- Closes the motor side of an oil-filled gearbox and keeps the input bearing in place.
- Datum z = 0: gearbox housing's face; z toward the motor.
- Housing: 80 bore with a 50 x 80 x 10 bearing, whose outer face lies at z = −6. The bearing may float by 0.1 to 0.2.
- Shaft: 60 mm ground seal track from z = −6 to 29, 1,500 rpm.
- At z = 11 an adapter neck of 155 diameter follows. It has a 110 register bore, 5 deep.
- Four M8 screws on a 134 circle pass through from the neck into the housing.
- They clamp the piece, which also carries the motor's weight (50 kg) and 114 Nm at worst.
- Should be light. 200 a year.

The loads are small and mass counts, so this is 6061 aluminium, turned on both sides and anodised.

A 79.9 spigot enters the housing's bore and ends 0.15 mm short of the bearing, which sets its float. On the other side a 109.9 spigot, 4 long, centres the neck. The disc between them is 11 thick and 152 across, with four 9 mm holes for the screws.

A 60 x 75 x 8 shaft seal is pressed in from the motor side, against a step down to 70. Placing it partly inside the 109.9 spigot saves length, and its lip still runs well within the track.

An O-ring of 100 x 2 seals the joint to the housing. Its groove is milled in the face, 3 wide and 1.5 deep, which squeezes the cord by a quarter. It lies inside the screw circle, so oil cannot reach the screws.

The part in CadQuery (millimetres):

```python
"""Input cover.

Drawn the other way round from the brief: z = 0 is the disc's face on the neck side, and z points toward the gearbox. The brief's z is 11 minus this one.
"""

import cadquery as cq

EDGE = 0.5  # chamfer on turned edges
LEAD_IN = 1  # chamfer on spigots, seats and shaft ends
LARGE_SPIGOT_PLAY = 0.1

COVER_L = 11
INPUT_BEARING = (50, 80, 10)
INPUT_SEAL = (60, 75, 8)
COVER_O_RING = 100
CORD = 2
CORD_SEAT = 1.5
CORD_GROOVE_W = 3
CLIP_PLAY = 0.15
ADAPTER_BORE = 110
ADAPTER_CIRCLE = 134
NECK_SPIGOT = 4
COVER_D = 152
COVER_SPIGOT = 6
COVER_HOLE_D = 9
INPUT_SEAL_AT = -2

neck_r = (ADAPTER_BORE - LARGE_SPIGOT_PLAY) / 2
cover_r = COVER_D / 2
spigot_r = (INPUT_BEARING[1] - LARGE_SPIGOT_PLAY) / 2
seal_r = INPUT_SEAL[1] / 2
bore_r = (INPUT_SEAL[1] - 5) / 2
seal_end = INPUT_SEAL_AT + INPUT_SEAL[2]
top = COVER_L + COVER_SPIGOT - CLIP_PLAY

outside = [
    (neck_r - LEAD_IN, -NECK_SPIGOT),
    (neck_r, -NECK_SPIGOT + LEAD_IN),
    (neck_r, 0),
    (cover_r - EDGE, 0),
    (cover_r, EDGE),
    (cover_r, COVER_L - EDGE),
    (cover_r - EDGE, COVER_L),
    (spigot_r, COVER_L),
    (spigot_r, top - EDGE),
    (spigot_r - EDGE, top),
]
inside = [
    (seal_r + LEAD_IN, -NECK_SPIGOT),
    (seal_r, -NECK_SPIGOT + LEAD_IN),
    (seal_r, seal_end),
    (bore_r + EDGE, seal_end),
    (bore_r, seal_end + EDGE),
    (bore_r, top - EDGE),
    (bore_r + EDGE, top),
]

cover = (
    cq.Workplane("XZ")
    .polyline(outside + inside[::-1])
    .close()
    .revolve(360, (0, 0, 0), (0, 1, 0))
)

# O-ring groove
cover = cover.cut(
    cq.Workplane("XY", origin=(0, 0, COVER_L))
    .circle((COVER_O_RING + CORD + CORD_GROOVE_W) / 2)
    .circle((COVER_O_RING + CORD - CORD_GROOVE_W) / 2)
    .extrude(-CORD_SEAT)
)

# Screw holes
cover = cover.cut(
    cq.Workplane("XY", origin=(0, 0, COVER_L))
    .polarArray(ADAPTER_CIRCLE / 2, 0, 360, 4)
    .circle(COVER_HOLE_D / 2)
    .extrude(-COVER_L)
)

result = cover
```
